This gear turns a micro servo's output shaft with up to 0.22 N·m and also carries the pin that ends its travel. It is fixed on a ground 3.015 mm seat, entered from below, up to a 4.8 mm collar at its upper face. An 8-tooth pinion drives it, module 0.3 at 20°, shifted +0.45 and 3.24 mm over the tips, 5.85 mm away. A 1 mm coiled spring pin, 3 mm long, must stand 1.1 mm above the upper face at 3.05 mm radius and takes 72 N sideways. From the gear's underside, a 3.57 mm pinion running free on the same shaft ends 0.05 mm below, another wheel turns 0.35 mm below and fixed stops begin 2.2 mm above; 5,000 a year, greased.

The pinion and its distance give 31 teeth, shifted −0.45. Tooth force at stall is 220 / 4.65 = 47 N. With a 2 mm face, which leaves 0.2 mm under the stops, that is 47 / (2 × 0.3) = 78 MPa before form factors. The small pinion's curved flanks make the contact stress far higher, so the wheel is 16MnCr5, hobbed and case-hardened.

Hardening moves the bore, so it is ground afterwards to 3.0 mm, for 0.015 mm of press on the shaft. A 0.3 mm countersink on the upper side, which enters first, leads it on.

The pin's 1.0 mm hole is drilled right through before hardening and holds 1.9 mm of its length. It leaves 1.05 mm of steel to the bore and 0.59 mm to the tooth roots. Backlash is only 0.02 mm, because play in this mesh shows directly at the output.

The model, in CadQuery:

```python
"""Output wheel. It is pressed on with its stop pin in line with the two flats at the shaft's lower end, which turn the potentiometer."""

import math
import cadquery as cq

MODULE, HOB_TIP_R = 0.3, 0.06
PRESSURE_ANGLE, FAST_LASH, SLOW_LASH = 20, 0.04, 0.02
SECOND_WHEEL = dict(teeth=31, shift=-0.45, outside=9.63, backlash=FAST_LASH)
OUTPUT_WHEEL = dict(SECOND_WHEEL, backlash=SLOW_LASH)
OUTPUT_T = 2
LEAD_IN = 0.3
OUTPUT_SEAT = 3
STOP_R = 3.05
STOP_HOLE = 1


def tan(degrees):
    return math.tan(math.radians(degrees))


def polar(radius, degrees):
    return radius * math.cos(math.radians(degrees)), radius * math.sin(math.radians(degrees))


def root_d(gear):
    return MODULE * (gear["teeth"] - 2.5 + 2 * gear["shift"])


def half_tooth(gear, radius):
    """Half the angle that the hob leaves of a tooth at this radius: involute flank, undercut and root fillet."""
    pitch_r, root_r = MODULE * gear["teeth"] / 2, root_d(gear) / 2
    half = MODULE * (math.pi / 4 + gear["shift"] * tan(PRESSURE_ANGLE)) - gear["backlash"] / 2
    corner = half + (pitch_r - root_r) * tan(PRESSURE_ANGLE) + HOB_TIP_R * tan(45 - PRESSURE_ANGLE / 2)
    # the hob's edge, along the pitch line and from the axis: round corner, then straight flank
    edge = [(corner - u, root_r + HOB_TIP_R - v) for v, u in (polar(HOB_TIP_R, a) for a in range(91 - PRESSURE_ANGLE))]
    edge += [(edge[-1][0] - rise * tan(PRESSURE_ANGLE), edge[-1][1] + rise) for rise in (k * MODULE / 100 for k in range(225))]
    passing = [(u, v, math.sqrt(abs(radius**2 - v**2))) for u, v in edge if v < radius + 1e-9]
    return math.degrees(min(u / pitch_r - abs(math.atan(s / v) - s / pitch_r) for u, v, s in passing))


def tooth_angles(gear):
    """The first tooth lies on +x, unless the gear has a phase."""
    return [gear.get("phase", 0) + 360 * k / gear["teeth"] for k in range(gear["teeth"])]


def teeth(gear):
    tip, root, step = gear["outside"] / 2, root_d(gear) / 2, 360 / gear["teeth"]
    flank = [(r, half_tooth(gear, r)) for r in (root + (tip - root) * (k / 8) ** 2 for k in range(9))]
    at_root, at_tip = flank[0][1], flank[-1][1]
    section = cq.Workplane("XY").moveTo(*polar(root, tooth_angles(gear)[0] - at_root))
    for middle in tooth_angles(gear):
        rising = [polar(r, middle - angle) for r, angle in flank]
        falling = [polar(r, middle + angle) for r, angle in reversed(flank)]
        section = (
            section.spline(rising[1:], includeCurrent=True)
            .threePointArc(polar(tip, middle), polar(tip, middle + at_tip))
            .spline(falling[1:], includeCurrent=True)
            .threePointArc(polar(root, middle + step / 2), polar(root, middle + step - at_root))
        )
    return section.close()


result = (
    teeth(OUTPUT_WHEEL)
    .extrude(OUTPUT_T)
    .faces(">Z")
    .workplane()
    .cskHole(OUTPUT_SEAT, OUTPUT_SEAT + 2 * LEAD_IN, 90)
    .pushPoints([(STOP_R, 0)])
    .hole(STOP_HOLE)
)
```
